A ring magnet, 23 x 15 x 3 mm, sits loose on a piston's hub, and switches outside the cylinder read it. Something has to keep it there. The hub is 14.8 mm in diameter and stands 0.2 mm higher than the magnet. Above it comes the rod: a 5.96 mm spigot through everything, and a shoulder 9.18 mm across that an M5 nut, tightened to 2 N m, pulls down toward the hub.

Your part goes between hub and shoulder. It passes the piston's push, 344 N at 7 bar, and backs a soft 15 mm pad that stops the stroke. The cylinder is 25 mm and air must flow past. Its thickness adds to the cylinder's length: 2 mm at most. 1,000 a year.

It is a disc, but its metal matters. Steel over the magnet's face would draw in the field that the switches read, so it is brass C360, which also turns quickly and needs no coating against moist air.

The disc is 23 mm across, like the magnet. It covers the whole ring and leaves 1 mm all round for air. At 1.5 mm thick it backs the pad and keeps the cylinder short. The hub stands higher than the magnet, so the clamping force passes through the disc's middle and the brittle ring isn't loaded.

The 6 mm hole centres it on the spigot. Its upper edge is broken by 0.3 mm to clear the corner under the rod's shoulder. The shoulder then bears on a ring from 6.6 to 9.18 mm, which is 32 mm². The nut clamps it with about 2 N m / (0.2 x 0.005 m) = 2,000 N, or 63 MPa, and the air's push adds 11 MPa at most. Even soft C360 yields only at about 125 MPa. Both faces are turned and held parallel, since they set the stroke's end.

CAD program (build123d, mm):

```python
"""Magnet holder."""

from build123d import *

EDGE = 0.3  # broken edges and lead-ins
PISTON_BORE = 6
HOLDER_D, HOLDER_T = 23, 1.5
UP = (Align.CENTER, Align.CENTER, Align.MIN)

# Clamped between rod and piston; keeps the magnet on
with BuildPart() as holder:
    Cylinder(HOLDER_D / 2, HOLDER_T, align=UP)
    Hole(PISTON_BORE / 2)
    chamfer(holder.edges().group_by(Axis.Z)[-1], EDGE)

result = holder.part
```
